This board carries and connects the parts of a twelve-channel lamp driver card. Datum: middle of the plug edge, x inward.

1. Fits rack guides for cards 160 x 100 x 1.6 mm; parts stay 2.5 mm off the long edges.
2. Plug: 31 tails of 1.0 mm, every 2.5 mm from y = +37.5 to -37.5, alternately at x = 7 and 9.5. Two 3.0 mm rivets at x = 4.5, y = ±42.5 pass on a 60 N push.
3. Inputs use the outer pins, outputs the inner ones.
4. Carries 12 transistors (live 9.2 mm flanges, 0.5 mm leads on a 2.54 mm radius), three DIP-14 chips, 24 resistors (6.3 x 2.5 mm), a diode (0.8 mm leads), a bead capacitor (0.5 mm leads, 2.5 mm apart) and four 0.6 mm wire links, two spanning 7.5 mm and two 20 mm.
5. Six channels can be reversed later by moving a resistor.
6. Withstands repeated resoldering.
7. 200 a year.

The guides fix the outline and thickness, so the work lies in placing the holes. I choose FR4, drilled, plated and routed: glass-epoxy holds its plated holes through repeated soldering better than paper laminate.

The transistors stand in two rows of six at y = ±37.5. Signals then run in from the outer pins and back to the inner ones without the two groups crossing. A 10 mm pitch leaves 0.8 mm between live flanges. All resistors use one 12.5 mm lead span, and neighbours lie at least 3 mm apart, so 2.5 mm bodies don't touch. That holds for reversed channels too, whichever resistors are moved. The spare holes of R10 and R11 therefore lie only 1.9 mm to the side of the first ones: at 2.4 and 2.3 mm the two, both moved, would lie 2.1 mm apart and overlap by 0.4 mm. R8 moves 1.75 mm toward R9, since at 2.25 mm it would clear an unmoved R9 by less than 0.1 mm. Lifting a moved resistor 2 mm over its neighbour is no way out, as its clipped leads reach only 1.5 mm under the board. Holes 1.9 mm apart keep 1.1 mm of laminate between them, room for a 0.3 mm copper ring round each and 0.5 mm between the rings.

Four drill sizes cover 199 holes: 0.8 mm for the thin leads, 1.1 mm for the diode, 1.3 mm for plug tails and 3.1 mm for rivets. Leads get 0.2 to 0.3 mm of slack, to enter easily and let solder rise. The total includes 28 spare holes, among them those for the other resistor positions.

Each rivet bears on the laminate with 30 / (3 x 1.6) = 6.3 MPa, which is low for FR4.

The part in CadQuery (millimetres):

```python
"""Board."""

import cadquery as cq

BOARD_L, BOARD_W = 160, 100
BOARD_T = 1.6  # for standard card guides
GRID = 2.5
LEAD_HOLE, DIODE_HOLE, PIN_HOLE, RIVET_HOLE = 0.8, 1.1, 1.3, 3.1
POLES = 31
PIN_PITCH = 2.5
LOWER_X, UPPER_X = 7, 9.5  # tails of the odd and the even pins
RIVET_X, RIVET_PITCH = 4.5, 85
RIVETS = [(RIVET_X, side * RIVET_PITCH / 2) for side in (1, -1)]
CAN_LEAD_R = 2.54
CAN_LEADS = [(0, CAN_LEAD_R), (-CAN_LEAD_R, 0), (0, -CAN_LEAD_R)]  # emitter, base, collector
BANK, CAN_PITCH, CAN_Y = 6, 10, 37.5
UPPER_BANK = [98.2 + i * CAN_PITCH for i in range(BANK)]
LOWER_BANK = [95.5 + i * CAN_PITCH for i in range(BANK)]
DIP_PITCH, DIP_ROWS = 2.54, 7.62
DIP_LEGS = [(side * DIP_ROWS / 2, side * i * DIP_PITCH) for side in (-1, 1) for i in range(-3, 4)]
BEAD_LEADS = [(0, GRID / 2), (0, -GRID / 2)]
BYPASS_D = 2.3  # capacitors under the board; they set its height in the assembled card
BOARD_Z = BYPASS_D  # the solder side in that assembly; in this program it lies at z = 0
PARTS_Z = BOARD_Z + BOARD_T
SHORT_SPAN = 3 * GRID
LONG_SPAN = 8 * GRID
AXIAL_SPAN, DIODE_SPAN, OUTPUT_Y = 5 * GRID, 6 * GRID, 21.4
CANS = [(x, CAN_Y, 0) for x in UPPER_BANK] + [(x, -CAN_Y, 180) for x in LOWER_BANK]
CHIPS = [(44.8, 30.3, 180), (42.4, -29.9, 0), (69.7, -27.2, 0)]
BASE_RESISTORS = [
    (86.8, 32.8, 0), (86.8, 27.8, 0), (86.8, 22.7, 0), (56.2, 26.6, -90), (60.7, 24.1, -90), (63.7, 21.6, -90),
    (84.6, -32.5, 0), (82.2, -29.5, 0), (82.2, -24.7, 0), (60.8, -26.1, 90), (54, -23.6, 90), (51, -21.1, 90)]
OUTPUT_RESISTORS = [(x, OUTPUT_Y, -90) for x in UPPER_BANK] + [(x, -OUTPUT_Y, 90) for x in LOWER_BANK]
SHORT_LINKS = [(51.5, 41.6, 90), (65.9, -41.3, -90)]
LONG_LINKS = [(68.4, 10.3, -90), (76.2, -9.6, 90)]
DIODE = (120.5, -14.7, 90)
BEAD = (145.6, 1.3, 0)


def on_board(x, y, turn=0):
    return cq.Location((x, y, PARTS_Z), (0, 0, 1), turn)


def placed(place, points):
    """Where a part's leads meet the board."""
    return [(on_board(*place) * cq.Location((x, y, 0))).toTuple()[0][:2] for x, y in points]


def ends(span):
    return [(-span / 2, 0), (span / 2, 0)]


def family(letter, first, places, points):
    return {f"{letter}{n}": placed(place, points) for n, place in enumerate(places, first)}


PINS = [(UPPER_X if i % 2 else LOWER_X, (POLES // 2 - i) * PIN_PITCH) for i in range(POLES)]
LEADS = {  # the holes of each part, by pin number
    "J1": PINS,
    **family("U", 1, CHIPS, DIP_LEGS),
    **family("Q", 1, CANS, CAN_LEADS),
    **family("R", 1, BASE_RESISTORS + OUTPUT_RESISTORS, ends(AXIAL_SPAN)),
    **family("R", 25, SHORT_LINKS, ends(SHORT_SPAN)),
    **family("R", 27, LONG_LINKS, ends(LONG_SPAN)),
    **family("D", 1, [DIODE], ends(DIODE_SPAN)),
    **family("C", 1, [BEAD], BEAD_LEADS),
}
DRILLS = dict.fromkeys(LEADS, LEAD_HOLE) | {"J1": PIN_HOLE, "D1": DIODE_HOLE}
# Base resistors moved into the lower bank's spares still lie at least 3 mm from their neighbours.
SPARES = [
    (53.8, 32.8), (58.4, 30.3), (66, 27.8), (53.8, 20.3), (90.6, 35.4), (90.6, 30.3), (90.6, 25.3), (90.6, 20.3),
    (103, 22.8), (103, 32.6), (113, 30.3), (123, 30.3), (123, 17.6),
    (48.7, -14.8), (48.7, -27.3), (55.9, -17.4), (55.9, -29.9), (58.9, -19.9), (58.9, -32.3),
    (78.3, -22.1), (78.3, -27.7), (76, -34.8), (83.3, -17.4), (90.8, -22.2), (90.8, -27.8), (88.4, -34.9),
    (113, 17.6), (83.3, -4.6)]  # the last two end the inner ground tracks

board = cq.Workplane("XY").rect(BOARD_L, BOARD_W, centered=(False, True))
for size in sorted(set(DRILLS.values())):
    holes = [hole for ref in LEADS if DRILLS[ref] == size for hole in LEADS[ref]]
    board = board.pushPoints(holes).circle(size / 2)

result = (
    board
    .pushPoints(SPARES).circle(LEAD_HOLE / 2)
    .pushPoints(RIVETS).circle(RIVET_HOLE / 2)
    .extrude(BOARD_T)
)
```
